On each side of a floor robot the rubber safety edges of the front and rear bumpers stop 30 mm short of the robot's middle. Something has to fill that space, protect the cut ends of the rubber and take the same knocks, up to 1,000 N.

Take the middle plane as x 0 and the bumper's metal face as the seat. The metal band runs from 24 to 54 mm above the floor and has two M4 threads on each side of the middle, at x 9, 34 and 49 mm above the floor; it is 6 mm thick. The rubber is 10 mm thick and runs from 28.5 to 52.5 mm above the floor. Front and rear bumpers must come off separately. It rubs along walls and racks now and then. With four on each robot, plan for 1,200 a year.

Because the bumpers come off separately, each gets its own block, and the two meet at the middle with 0.5 mm between them.

The block is 29.5 x 25 mm, cut from 10 mm acetal sheet. It is as thick as the rubber, ends 0.25 mm from it, and covers all but the lowest 0.5 mm of its cut end. Its top lies flush with the band's, at 54 mm. Acetal needs no paint that would rub off, but on a plain face the screws' button heads would stand 2.2 mm proud and touch a rack first. A knock against a flat wall would land on them too, not on the face. So both holes have a counterbore in the outer face, 8 mm across and 3 mm deep. It sinks the 7.6 mm heads 0.8 mm below the face and leaves 1 mm of acetal to the block's edge. M4 x 12 screws then reach 5 mm into the 6 mm band. A knock of 1,000 N over the face that is left is 1,000 / 637 = 1.6 MPa, and acetal yields at about 60 MPa.

Two 4.5 mm holes, 15 mm apart, take M4 screws into the band, so the block can't turn. The corners are rounded to 1 mm. The counterbores give the block an outer face, but one piece still serves all four places: its upper and lower halves match, so half a turn on its seat fits it to the other side of the middle.

CAD program (OpenSCAD, mm):

```openscad
// End block. Its seat is z 0 and the robot's middle plane x 0; y is the height, counted from 41.5 mm above the floor.

$fn = 96;
eps = 0.01;

BOTH = [1, -1];
CLEAR_4 = 4.5;  // clearance hole for M4, ISO 273 medium
BAND_TOP = 54;
END_BLOCK_L = 29.5;
END_BLOCK_H = 25;
END_BLOCK_T = 10;
BUMPER_Z = BAND_TOP - END_BLOCK_H / 2;
END_SCREWS = [for (s = BOTH) [9, BUMPER_Z + s * 7.5]];
SINK_D = 8;  // counterbores for the button heads of M4 x 12 screws, 7.6 across and 2.2 high
SINK_DEPTH = 3;

module rounded_rectangle(size, r) {
    offset(r = r)
        square([size[0] - 2 * r, size[1] - 2 * r], center = true);
}

difference() {
    linear_extrude(height = END_BLOCK_T)
        translate([END_BLOCK_L / 2 + 0.25, 0])
            rounded_rectangle([END_BLOCK_L, END_BLOCK_H], 1);

    for (p = END_SCREWS)
        translate([p[0], p[1] - BUMPER_Z, 0]) {
            translate([0, 0, -eps])
                cylinder(d = CLEAR_4, h = END_BLOCK_T + 2 * eps);
            // sunk from the outer face
            translate([0, 0, END_BLOCK_T - SINK_DEPTH])
                cylinder(d = SINK_D, h = SINK_DEPTH + eps);
        }
}
```
